Beside a robot's forearm, a cable hose slides through two guides, and this part carries both. Measure x along the arm and z upward. A steel post, which reaches from x 50 to 210, offers two holes for M8 at x 66 and 156, z 192, and the part lies flat against it. Both guides go on the part's other face. The first guide's foot is screwed on at x 190 and 216, z 186. The second's is at x 372, z 177 and x 348, z 186, and its outer mouth lies at x 467. All these screws are M8 and reach 8 mm into the part. A spring on the hose loads the guides with up to 165 N, which may act in any direction. In the forearm, 95 mm behind the part, is a hand hole 72 across at x −52, z 174, through which a belt's tension is measured. The arm is wiped down often. 300 a year.

All the screws lie in one plane, so the rail is a flat bar, cut by laser to a long curved outline about 380 mm long that follows them. It needs no bends or welds. It ends flush with the post, at x 50, which leaves 16 mm behind the first screw's middle. If it ran on 120 mm further, to x −70, it would carry nothing there and cover over a third of the hand hole.

The worst load is 165 N sideways at the second guide's mouth, 311 mm beyond the last screw of the post: 51 Nm. At that screw the rail is about 48 mm high, less its hole, and 12 mm thick. The stress is 51,000 / (40 × 12² / 6) = 53 MPa, and 304 yields at about 200.

The thickness also lets all six M8 threads be tapped straight into the rail, with more depth than the screws' 8 mm. So it needs no nuts, for which there is no room: one at x 156 would lie under the first guide's foot, and one at x 190 under the post.

Stainless steel stays clean under wiping without paint, which a moving hose would rub off.

CAD program (build123d, mm):

```python
"""Hose rail."""

import math
from typing import NamedTuple
from build123d import *

PITCH = {3: 0.5, 4: 0.7, 5: 0.8, 6: 1, 8: 1.25, 10: 1.5, 12: 1.75, 16: 2, 20: 2.5, 24: 3}  # ISO 261
FINE_PITCH = {10: 1, 12: 1.5, 16: 1.5, 20: 1.5, 24: 1.5}  # of plugs, oil fittings and cable glands
CLEARANCE = {3: 3.4, 4: 4.5, 5: 5.5, 6: 6.6, 8: 9, 10: 11, 12: 13.5, 16: 17.5, 20: 22, 24: 25}  # ISO 273
CAP_HEAD = {3: (5.5, 2.5), 4: (7, 3), 5: (8.5, 4), 6: (10, 5), 8: (13, 6), 10: (16, 8), 12: (18, 10), 16: (24, 14), 20: (30, 17)}  # ISO 4762: head, key
WASHERS = {8: (15, 1.6), 12: (20, 2), 16: (28, 2.5)}  # ISO 7092, 300 HV, under heads that bear on aluminium or on a slot
STOCK = 3
LEAD = 1
EDGE = 0.5
CORNER = 10
AXES = {"+X": ((1, 0, 0), (0, 1, 0)), "-X": ((-1, 0, 0), (0, 1, 0)), "+Y": ((0, 1, 0), (1, 0, 0)),
        "-Y": ((0, -1, 0), (1, 0, 0)), "+Z": ((0, 0, 1), (1, 0, 0)), "-Z": ((0, 0, -1), (1, 0, 0))}


def facing(way, x=0, y=0, z=0, turn=0):
    """The plane through x, y, z that looks that way, turned about its normal."""
    normal, across = AXES[way]
    return Plane(Plane((x, y, z), across, normal).location * Rot(0, 0, turn))


def beside(plane, u, v, turn=0):
    return Plane(plane.location * Pos(u, v) * Rot(0, 0, turn))


def oblong(x0, x1, y0, y1, r=0):
    return [(x0, y0, r), (x1, y0, r), (x1, y1, r), (x0, y1, r)]


class Holes(NamedTuple):
    """Holes that go down from a plane. kind: drill, tap, ream, sink (a counterbore), or bore (the last cut of a seat). relief: how far the drill goes past the reamer."""
    plane: Plane
    points: list
    d: float
    depth: float
    kind: str = "drill"
    countersink: float = 0
    relief: float = 0
    fine: bool = False

    @property
    def pitch(self):
        return (FINE_PITCH if self.fine else PITCH)[self.d]

    @property
    def drilled(self):
        """The drill's diameter, and the depth of its full diameter."""
        if self.kind == "tap":
            return self.d - self.pitch, self.depth + 2 * self.pitch
        return self.d - (0 if self.kind != "ream" else 0.25 if self.d > 13 else 0.15), self.depth + self.relief

    @property
    def places(self):
        return [self.plane.location * Pos(*p) for p in self.points]


class Seat(NamedTuple):
    """A round face, recess or bore, machined from height down to its floor, between inner and d. mouth: where its lead-in lies."""
    floor: Plane
    d: float
    height: float = STOCK
    inner: float = 0
    mouth: float = 0


class Undercut(NamedTuple):
    """A groove or back face, cut by a disc cutter that goes in through a bore."""
    floor: Plane
    d: float
    height: float
    bore: float


class Pad(NamedTuple):
    """An oblong face or pocket, machined from height down to its floor."""
    floor: Plane
    w: float
    h: float
    height: float = STOCK


class Bolts(NamedTuple):
    """A pattern of screws: their heads bear on seat, and their thread begins grip below it."""
    seat: Plane
    points: list
    d: float
    length: float
    grip: float
    head: str = "Screw"
    washers: bool = False

    def at(self, place):
        return self._replace(seat=Plane(place * self.seat.location))

    def clear(self, sink=0):
        across, under = WASHERS[self.d] if self.washers else (CAP_HEAD[self.d][0] + 1, 0)
        sinks = [Holes(self.seat.offset(sink), self.points, across + 1, sink + under, "sink")] if sink else []
        return sinks + [Holes(self.seat.offset(-under), self.points, CLEARANCE[self.d], self.grip - under + 1)]

    def tapped(self, through=0):
        return [Holes(self.seat.offset(-self.grip), self.points, self.d, (through or self.length - self.grip) + 2 * PITCH[self.d], "tap")]

    @property
    def places(self):
        return [self.seat.location * Pos(*p) for p in self.points]


class Sheet(NamedTuple):
    """A piece of sheet, in the flat. holes: x, y, d. bends: two points and an angle; what lies left of the line folds."""
    t: float
    outline: list
    holes: list = ()
    bends: list = ()
    windows: list = ()
    place: Plane = Plane.XY


BEND_R, BEND_K = 1.5, 0.43  # inner radius in thicknesses, and the neutral fibre


def allowance(t, angle):
    return math.radians(abs(angle)) * (BEND_R + BEND_K) * t


HOLDER_FOOT = 12
HOLDER_BOLTS = Bolts(facing("+Z", z=HOLDER_FOOT), [(40, 0), (66, 0)], 8, 25, HOLDER_FOOT)
POST_T = 8
RAIL_Y = 215
RAIL_T = 12
RAIL_BOLTS = Bolts(facing("-Y", 66, RAIL_Y - POST_T, 192), [(0, 0), (90, 0)], 8, 16, POST_T)
RAIL = [(50, 204, 6), (50, 160, 6), (221, 167, 100), (292, 184, 40), (338, 174, 40), (418, 138, 8), (434, 184, 8), (345, 228, 100), (298, 234, 70), (232, 213, 100),
        (137, 213, 100)]  # it ends flush with the post, clear of the hand hole
RAIL_EYE, RAIL_GUIDE = (facing("+Y", x, RAIL_Y + RAIL_T, z, turn).location for x, z, turn in ((150, 186, 0), (410, 163, 200)))


def outline(plane, corners):
    """A closed sketch through corners (u, v) or (u, v, radius); a number gives a circle of that diameter."""
    if not isinstance(corners, list):
        return Face(Wire.make_circle(corners / 2, plane))
    if sum(a[0] * b[1] - a[1] * b[0] for a, b in zip(corners, corners[1:] + corners[:1])) < 0:
        corners = corners[::-1]
    points, bends = [Vector(c[0], c[1]) for c in corners], []
    for k, (p, corner) in enumerate(zip(points, corners)):
        r = corner[2] if len(corner) > 2 else 0
        a, b = (points[k - 1] - p).normalized(), (points[(k + 1) % len(points)] - p).normalized()
        half = math.acos(max(-1, a.dot(b))) / 2
        bends.append([p + a * (r / math.tan(half)), p + (a + b).normalized() * (r / math.sin(half) - r), p + b * (r / math.tan(half))] if r else [p])
    edges = []
    for bend, following in zip(bends, bends[1:] + bends[:1]):
        if len(bend) > 1:
            edges.append(Edge.make_three_point_arc(*bend))
        if (following[0] - bend[-1]).length > 1e-6:
            edges.append(Edge.make_line(bend[-1], following[0]))
    return Face(Wire(edges)).transform_shape(plane.reverse_transform)


def profile(plane, corners):
    """The half section (radius, height above the plane) of a round body, and its axis."""
    return outline(Plane(plane.origin, plane.x_dir, -plane.y_dir), corners), Axis(plane.origin, plane.z_dir)


def cuts(*features):
    """What the tools take away for these Holes, Seats, Undercuts and Pads."""
    solids = []
    for f in features:
        if isinstance(f, Pad):
            solids.append(Solid.extrude(outline(f.floor, oblong(-f.w / 2, f.w / 2, -f.h / 2, f.h / 2, CORNER)), f.floor.z_dir * f.height))
            continue
        if isinstance(f, Undercut):
            half, planes = oblong(0, f.d / 2, 0, f.height), [f.floor]
        elif isinstance(f, Seat):
            r, top = f.d / 2, max(f.height, f.mouth + EDGE)
            wall = [(r, f.mouth - LEAD), (r + LEAD, f.mouth), (r + LEAD, top)] if f.mouth else [(r, top)]
            half, planes = [(f.inner / 2, 0), (r, 0), *wall, (f.inner / 2, top)], [f.floor]
        else:
            core, deep = f.drilled
            point = 0 if f.kind in ("sink", "bore") else core / 2 / math.tan(math.radians(59))
            mouth = [(f.countersink / 2, 0), (f.d / 2, (f.d - f.countersink) / 2)] if f.countersink else [(f.d / 2, 0)]
            below = [(core / 2, -f.depth), (core / 2, -deep)] if deep > f.depth else []
            half, planes = [(0, 0), *mouth, (f.d / 2, -f.depth), *below, (0, -deep - point)], [Plane(p) for p in f.places]
        solids += [Solid.revolve(face, 360, axis) for face, axis in (profile(plane, half) for plane in planes)]
    return solids


def flat_of(sheet):
    with BuildSketch() as flat:
        add(outline(Plane.XY, sheet.outline))
        for opening in [outline(beside(Plane.XY, x, y), d) for x, y, d in sheet.holes] + [outline(Plane.XY, w) for w in sheet.windows]:
            add(opening, mode=Mode.SUBTRACT)
    return flat.sketch.face()


def folded(sheet):
    """The flat, folded bend by bend from its far ends toward the face that stays flat."""
    with BuildPart() as piece:
        extrude(flat_of(sheet), sheet.t)
        for a, b, angle in sheet.bends:
            along, width = (Vector(b) - Vector(a)).normalized(), allowance(sheet.t, angle)
            left = Vector(0, 0, 1).cross(along)
            root = Plane(Vector(a) - left * (width / 2), along, left)
            hinge = Axis(root.origin + Vector(0, 0, sheet.t * (BEND_R + 1 if angle > 0 else -BEND_R)), along * math.copysign(1, angle))
            tab = split(bisect_by=root, mode=Mode.PRIVATE).solids().sort_by_distance((Vector(a) + Vector(b)) / 2)[0]
            add(tab, mode=Mode.SUBTRACT)
            revolve(tab.faces().sort_by(Axis(root.origin, left))[0], hinge, abs(angle))
            add(tab.split(root.offset(width)).translate(-left * width).rotate(hinge, abs(angle)))
    with BuildPart() as placed:
        add(piece.part.transform_shape(sheet.place.reverse_transform))
    return placed.part


def across(x, half, angle):
    return (x, half), (x, -half), angle


RAIL_SHEET = Sheet(RAIL_T, RAIL, place=facing("-Y", y=RAIL_Y + RAIL_T))
RAIL_HOLES = [bolts.tapped(RAIL_T)[0] for bolts in (RAIL_BOLTS, HOLDER_BOLTS.at(RAIL_EYE), HOLDER_BOLTS.at(RAIL_GUIDE))]
blank = folded(RAIL_SHEET)
work = {"holes": RAIL_HOLES}

with BuildPart() as piece:
    add(blank)
    for features in work.values():
        add(cuts(*features), mode=Mode.SUBTRACT)

result = piece.part
```
